Two small servo motors lie inside a robot's forearm, each driving a toothed belt outside its wall. This plate holds one motor to the wall and lets the belt be tightened.

Measured from the motor's axis, with x along the belt:
- Motor: 40 mm square flange, a pilot 30 mm across and 2.5 mm high, and four M3 screws on a 46 mm circle at 45°, which come from the motor's side.
- Wall: a window, 44 mm along x and 62 mm across, with an M4 thread at x = ±27.5. The plate lies on the wall's outside.
- The motor must slide 1.5 mm each way along x.
- The belt runs 19 mm outside the wall and pulls with up to 170 N.
- A cover leaves 26 mm on both sides of the x axis.
- Dry, closed room. 400 plates a year.

A flat plate does the whole job, so I cut it by laser from S235, 3.04 mm thick. That is more than the pilot's 2.5 mm, so the pilot stays inside the plate. Its hole is 30.4 mm.

Two slots at x = ±27.5 take the M4 screws. They are 4.5 mm wide, and their ends' centres lie 3 mm apart, which gives the 1.5 mm of travel each way. The plate is 68.6 mm long, so it bridges the window and keeps 3 mm of metal beyond each slot. Across, it is 43 mm wide and narrows to 14 mm at the ends.

The motor's screws come from its own side, so their four holes are threaded M3 in the plate and need no nuts.

Beside the pilot's hole only 12.6 mm of width is left. The belt's 170 N, 17.5 mm off the plate's middle, gives about 80 MPa there, even without the motor's flange behind it.

CAD program (FreeCAD, mm):

```python
"""Wrist motor plate. From the motor's axis; it slides in its slots to tighten the belt"""

import math
import FreeCAD as App
import Part
from FreeCAD import Vector

CLEARANCE = {3: 3.4, 4: 4.5, 5: 5.5, 6: 6.6, 8: 9, 10: 11, 12: 13.5}
THIN_SHEET = 3.04
PLATE_SCREWS_X = 27.5
MOTOR_100 = dict(name="AC servo motor 100 W 220 V 1.1 A, 0.32 N m, 3000 to 6000 rpm, flange 40", square=40, flange=5, pilot=30, pilot_high=2.5, pcd=46, screw=3,
                 shaft=8, shaft_length=25, stator=60, brake=28, encoder=20, plug=9, grams=700)
WRIST_ADJUST = (1.5, 1.5)


def polar(radius, angle):
    return radius * math.cos(math.radians(angle)), radius * math.sin(math.radians(angle))


def ring(circle, count, start=0):
    return [polar(circle / 2, start + 360 * k / count) for k in range(count)]


def rounded(outline):
    """A wire through corners (u, v) or (u, v, radius)."""
    points, spans = [Vector(c[0], c[1], 0) for c in outline], []
    for k, (p, c) in enumerate(zip(points, outline)):
        a, b = (points[k - 1] - p).normalize(), (points[(k + 1) % len(points)] - p).normalize()
        radius, half = c[2] if len(c) > 2 else 0, a.getAngle(b) / 2
        reach = radius / math.tan(half)
        spans.append((p + a * reach, p + (a + b).normalize() * (radius / math.sin(half) - radius), p + b * reach) if radius else (p,))
    edges = []
    for span, after in zip(spans, spans[1:] + spans[:1]):
        if len(span) == 3:
            edges.append(Part.Arc(*span).toShape())
        edges.append(Part.LineSegment(span[-1], after[0]).toShape())
    return Part.Wire(edges)


def motor_points(motor):
    return ring(motor["pcd"], 4, 45)


WRIST_PLATE_POINTS = [(PLATE_SCREWS_X, 0), (-PLATE_SCREWS_X, 0)]


def plate(outline, thickness, *openings):
    """openings: (diameter or face, points)"""
    up = Vector(0, 0, thickness)
    piece = Part.Face(rounded(outline)).extrude(up)
    for shape, points in openings:
        tool = shape.extrude(up) if isinstance(shape, Part.Face) else Part.makeCylinder(shape / 2, thickness)
        for x, y in points:
            piece = piece.cut(tool.translated(Vector(x, y, 0)))
    return piece


def slot_face(m, adjust, angle):
    """It lies at that angle, pointing away from the driven pulley."""
    slacker, tighter = adjust
    r = CLEARANCE[m] / 2
    slot = Part.Wire([
        Part.LineSegment(Vector(-tighter, -r, 0), Vector(slacker, -r, 0)).toShape(),
        Part.Arc(Vector(slacker, -r, 0), Vector(slacker + r, 0, 0), Vector(slacker, r, 0)).toShape(),
        Part.LineSegment(Vector(slacker, r, 0), Vector(-tighter, r, 0)).toShape(),
        Part.Arc(Vector(-tighter, r, 0), Vector(-tighter - r, 0, 0), Vector(-tighter, -r, 0)).toShape(),
    ])
    return Part.Face(slot).rotated(Vector(0, 0, 0), Vector(0, 0, 1), angle)


tip, half = PLATE_SCREWS_X + 6.8, MOTOR_100["square"] / 2 + 1.5

result = plate([(tip, 7, 3), (20, half, 3), (-20, half, 3), (-tip, 7, 3), (-tip, -7, 3), (-20, -half, 3), (20, -half, 3), (tip, -7, 3)], THIN_SHEET,
             (MOTOR_100["pilot"] + 0.4, [(0, 0)]), (MOTOR_100["screw"], motor_points(MOTOR_100)), (slot_face(4, WRIST_ADJUST, 0), WRIST_PLATE_POINTS))
Part.show(result)
```
